- Job: turn inside a toy's hand-cranked actuator and push out the rod that tips a small bed.
- Positions are in mm along the screw from the actuator's pivot, where a 4.7 mm shaft crosses.
- Drive gear, 4.5 to 11.9: bore 2.7 mm, opening at the back into a cone of 20° half angle, 4.6 mm wide at 11.9. It drives by friction on that cone and slips at 0.024 N m.
- Coil spring, 3.0 mm inside: seats in the gear at 8.75. The screw holds its other end at 4.35 against 17 N.
- Housing wall, 12.1 to 14.5: 4.9 mm hole, then a 5.8 mm bore through which the screw enters. Thrust goes into the wall's far face.
- Rod: M4 × 0.7 inside; its mouth travels from 16.5 to 38.3. When retracted, a cross axle inside starts at 48.1.
- Thrust: 6 N lifting, 23 N at the outer end stop.
- Indoors; 30,000 a year.

The forces are small. The spring's 17 N on the thinnest section, 1.9 mm across, gives 6 MPa, so soft C10C steel is enough. At 30,000 a year, cold heading forms the steps and flange without chips, and the thread is rolled from a 3.55 mm shank. Zinc plating keeps rust off.

The nose starts at 2.8, which clears the crossing shaft by 0.45 mm. It is 2.5 mm thick, to pass through gear and spring. A turned groove at 3.85, 0.55 mm wide, takes a 0.5 mm E-clip, which can go on last.

The 20° cone widens to 4.8 mm and runs on as the journal, with 0.1 mm of play in the wall. Behind it a 5.5 mm flange, 1 mm thick, passes the bore and bears on the wall: 23 N on 4.9 mm² is 4.7 MPa.

The thread ends at 46.5. That leaves 8.2 mm, two diameters, in the rod at full stroke, and 1.6 mm to the cross axle when retracted.

CAD program (build123d, mm):

```python
"""Actuator screw."""

import math
from build123d import *

LEAD_IN = 0.4
HEAD_BACK = 12.1
HEAD_WALL = 2.4
SCREW_D, SCREW_PITCH, SCREW_END, SCREW_FLANGE, SCREW_RIM = 4, 0.7, 46.5, 1, 5.5  # 2 d stay in the rod at full stroke
CONE_D, CONE_ANGLE, SEAT_D, JOURNAL_D = 4.6, 20, 2.5, 4.8  # the cone at the gear's back, and its half angle
SEAT_START = 2.8
CLIP_EDGE = 1.05
GROOVE_D = 1.9
CLIP_GROOVE = 0.55
CLIP_AT = SEAT_START + CLIP_EDGE
GEAR_BACK = HEAD_BACK - 0.2
SCREW_NECK, SCREW_BLANK = HEAD_BACK + HEAD_WALL + SCREW_FLANGE, SCREW_D - 0.65 * SCREW_PITCH


def on_cone(r):
    """The point of the clutch's cone at that radius."""
    return r, GEAR_BACK - (CONE_D / 2 - r) / math.tan(math.radians(CONE_ANGLE))


def screw_profile(finished=True):
    """Along z from the actuator's pivot: seat for the spring, cone, journal, flange, thread. As headed, it has neither groove nor thread."""
    flange, rim, seat = HEAD_BACK + HEAD_WALL, SCREW_RIM / 2, SEAT_D / 2
    r = (SCREW_D if finished else SCREW_BLANK) / 2
    groove = [(seat, CLIP_AT), (GROOVE_D / 2, CLIP_AT), (GROOVE_D / 2, CLIP_AT + CLIP_GROOVE), (seat, CLIP_AT + CLIP_GROOVE)] * finished
    nose = [(0, SEAT_START), (seat - 0.2, SEAT_START), (seat, SEAT_START + 0.2), *groove, on_cone(seat)]
    collar = [on_cone(JOURNAL_D / 2), (JOURNAL_D / 2, flange), (rim, flange), (rim, SCREW_NECK), (SCREW_BLANK / 2, SCREW_NECK)]
    run_out = [(SCREW_BLANK / 2, SCREW_NECK + SCREW_PITCH), (r, SCREW_NECK + SCREW_PITCH)] * finished
    return nose + collar + run_out + [(r, SCREW_END - LEAD_IN), (r - LEAD_IN, SCREW_END), (0, SCREW_END)]


with BuildPart() as part:
    with BuildSketch(Plane.XZ):
        Polygon(*screw_profile(), align=None)
    revolve(axis=Axis.Z)

result = part.part
```
